- Holds the motor and gears that turn a robot vacuum's main roller, and rides up and down with the roller's carrier.
- Datum: roller axis at the outer face of the carrier's end wall. Positions are (ahead, up), in mm.
- The wall is ABS, 1.8 thick, with a 9 mm hole for the shaft and 2.6 mm locating holes at (0, 9.7) and (9.7, 0).
- Roller shaft: 8 mm, in an 8 × 16 × 5 ball bearing from 1.5 to 6.5 outboard.
- Gears on 2 mm pins at (9.6, 16.6) and (13, 29.4), whose inboard ends have a knurl that stands 0.1 proud; tip radius 10.4 on the roller shaft, about 10 on the pins; 7.9 to 11.5 outboard on the shaft, 2.1 to 11.5 on the pins.
- A 1.8 mm cover closes the outboard side, held by three 2.2 × 6.5 tapping screws.
- Motor at (26, 27): 27.7 × 37.8, 78 g, inboard, two M2.5 screws 16 apart, 6.2 mm nose.
- Peak torque at the roller: 0.13 N m. Dust and hair all round.
- 500,000 a year.

The motor has to lie inboard, above and ahead of the roller, while the gears stay outside the carrier's end wall. A tray with the motor under its floor does both.

It is moulded in ABS like the carrier, so the two can be welded by ultrasound and no screw heads are needed beside the roller. Two pegs, 2.5 mm across and 1.6 mm long, place it; they end inside the 1.8 mm wall. The wall is flat, and a flat underside would give the ultrasound no edge to melt, so the tray has a pointed ridge there, 0.4 mm high and 0.8 mm wide at its root, in a ring of 23.6 mm diameter round the roller's axis. It runs from 11.4 to 12.2 mm from the axis, between the pegs' holes, which end at 11, and the tray's edge at 12.6. The pegs reach 1.2 mm past its point, so they place the tray before the ridge meets the wall and melts.

The tray is 11.8 mm deep, with a 1.8 mm floor. At peak torque the roller's gear pushes with 0.13 / 0.0096 = 13.5 N, so the bearing sits right behind it, in a 19.4 mm boss. The bearing rests on a 1.5 mm shoulder round a 12 mm hole, which leaves its inner ring free.

Pin holes of 1.98 mm hold the gear pins by a press fit. The motor's nose has 0.15 mm of play all round in a 6.5 mm hole; its two screws, with 0.1 mm in their 2.7 mm holes, place it. Three ears take the cover's screws. Everything draws straight, so the mould needs no slides.

CAD program (FreeCAD, mm):

```python
"""Roller gear case. The origin is the brief's datum, but x points to the rear; y points up and z outboard."""

import FreeCAD as App
import Part
from FreeCAD import Vector
from math import acos, atan2, cos, degrees, dist, radians, sin, tan

DRAFT = 0.6
LEAD_IN = 0.4
SPOT_FACE = 0.35
SMALL_BOSS = 4.6
SMALL_PILOT = 1.9
SMALL_ROOT_R = 0.6
PINION = (0.5, 14, 0.3)
SECOND_WHEEL = (0.5, 39, -0.3)
SECOND_PINION = (0.6, 12, 0.3)
IDLER, ROLLER_WHEEL = (0.6, 32, -0.3), (0.6, 32, 0.3)
GEAR_Z = 2.1
PLATE = 1.8
CASE_H = 11.8
GEAR_PIN = 2.0
MOTOR_SCREW_R = 8.0
CASE_WALL = 1.7
GATE_ROOM = 0.5
GATE_ROOM_D = 10.0


def polar(r, angle, centre=(0, 0)):
    return (centre[0] + r * cos(radians(angle)), centre[1] + r * sin(radians(angle)))


def bearing_of(a, b):
    return degrees(atan2(b[1] - a[1], b[0] - a[0]))


def discs(d, z0, z1, spots=((0, 0),), draft=DRAFT):
    """Round solids from height z0 to z1, narrowing by the draft on their way."""
    height, way = abs(z1 - z0), Vector(0, 0, z1 - z0)
    if not draft:
        return [Part.makeCylinder(d / 2, height, Vector(x, y, z0), way) for x, y in spots]
    narrow = height * tan(radians(draft))
    return [Part.makeCone(d / 2, d / 2 - narrow, height, Vector(x, y, z0), way) for x, y in spots]


def wrap(circles, z):
    """The outline at height z of a band stretched round circles (x, y, radius), given anticlockwise."""
    normals = [bearing_of(a, b) - degrees(acos((a[2] - b[2]) / dist(a[:2], b[:2]))) for a, b in zip(circles, circles[1:] + circles[:1])]
    arcs = []
    for c, start, end in zip(circles, normals[-1:] + normals[:-1], normals):
        middle = start + (end - start) % 360 / 2
        arcs.append([Vector(*polar(c[2], angle, c), z) for angle in (start, middle, end)])
    edges = []
    for arc, after in zip(arcs, arcs[1:] + arcs[:1]):
        edges.append(Part.Arc(*arc).toShape())
        edges.append(Part.LineSegment(arc[2], after[0]).toShape())
    return Part.Wire(edges)


def lead_in(d, z, spots=((0, 0),)):
    """Cones that chamfer the mouth of a bore that starts at height z and runs down."""
    return [Part.makeCone(d / 2 - LEAD_IN, d / 2 + LEAD_IN, 2 * LEAD_IN, Vector(x, y, z - 2 * LEAD_IN)) for x, y in spots]


def spacing(wheel, pinion):
    return wheel[0] * (wheel[1] + pinion[1]) / 2


def tip_r(gear):
    return gear[0] * (gear[1] / 2 + 1 + gear[2])


def apex(a, from_a, b, from_b, side):
    return polar(from_a, bearing_of(a, b) + side * degrees(acos((from_a ** 2 + dist(a, b) ** 2 - from_b ** 2) / (2 * from_a * dist(a, b)))), a)


ROLLER_MESHES = [(ROLLER_WHEEL, IDLER), (IDLER, SECOND_PINION), (SECOND_WHEEL, PINION)]  # 7.4 : 1
ROLLER_MOTOR = (-26, 27)
ROLLER_TRAIN = [(0, 0), polar(spacing(*ROLLER_MESHES[0]), 120)]
ROLLER_TRAIN += [apex(ROLLER_TRAIN[1], spacing(*ROLLER_MESHES[1]), ROLLER_MOTOR, spacing(*ROLLER_MESHES[2]), -1), ROLLER_MOTOR]
ROLLER_EARS, ROLLER_PEGS = [(6.3, 20.4), (-23.2, 3.7), (-21.5, 41.7)], [(0, 9.7), (-9.7, 0)]


def motor_screw_angle(train):
    return bearing_of(train[-1], train[-2]) + 90


def motor_screws(train):
    return [polar(side * MOTOR_SCREW_R, motor_screw_angle(train), train[-1]) for side in (1, -1)]


def case_body(train, motor_r, z0, z1, inset=0.0):
    """The case's outline from height z0 to z1, narrowing by the draft. The idler lies within the band."""
    wires = []
    for z in (z0, z1):
        less = inset + abs(z - z0) * tan(radians(DRAFT))
        wires.append(wrap([
            (*train[0], tip_r(ROLLER_WHEEL) + 0.6 + CASE_WALL - less),
            (*train[2], tip_r(SECOND_WHEEL) + 0.6 + CASE_WALL - less),
            (*train[3], motor_r - less),
        ], z))
    return Part.makeLoft(wires, True, True)


def gear_case(train, motor_r, ears):
    """A tray with the motor under its floor, holes for the gears' pins and ears for the cover's screws."""
    pins, screws = train[1:-1], motor_screws(train)
    case = case_body(train, motor_r, CASE_H, 0)
    case = case.fuse(discs(SMALL_BOSS, CASE_H, 0, ears)).removeSplitter()
    case = case.cut(case_body(train, motor_r, CASE_H, PLATE, CASE_WALL))
    roots = [e for e in case.Edges if abs(e.CenterOfMass.z - PLATE) < 0.01]
    case = case.makeFillet(SMALL_ROOT_R, roots)
    case = case.cut(discs(GATE_ROOM_D, PLATE, PLATE - GATE_ROOM, pins, 0))
    case = case.fuse(discs(4.4, PLATE - GATE_ROOM, PLATE + 0.2, pins, 0)).removeSplitter()
    case = case.cut(discs(GEAR_PIN - 0.02, 0, GEAR_Z, pins, 0) + discs(6.5, 0, GEAR_Z, [train[-1]], 0) + discs(2.7, 0, GEAR_Z, screws, 0))
    case = case.cut(discs(5.3, PLATE + SMALL_ROOT_R, PLATE - SPOT_FACE, screws, 0))
    case = case.cut(discs(SMALL_PILOT, CASE_H, 1.2, ears))
    return case.cut(lead_in(GEAR_PIN - 0.2, PLATE + 0.2, pins))


ROLLER_SEAT = 1.5


def make_roller_gear_case():
    case = gear_case(ROLLER_TRAIN, 12.7, ROLLER_EARS)
    case = case.fuse(discs(19.4, PLATE, ROLLER_SEAT + 5)).removeSplitter()
    case = case.cut(discs(16, ROLLER_SEAT + 5, ROLLER_SEAT))  # bearing 688
    case = case.cut(lead_in(16, ROLLER_SEAT + 5))
    case = case.cut(discs(12, 0, PLATE, draft=0))
    case = case.fuse(discs(2.5, 0, -1.6, ROLLER_PEGS, 0))
    # the ridge that melts to weld the tray to the carrier
    profile = Part.makePolygon([Vector(11.4, 0, 0), Vector(11.8, 0, -0.4), Vector(12.2, 0, 0), Vector(11.4, 0, 0)])
    ridge = Part.Face(profile).revolve(Vector(0, 0, 0), Vector(0, 0, 1), 360)
    return case.fuse(ridge).removeSplitter()


result = make_roller_gear_case()
Part.show(result)
```
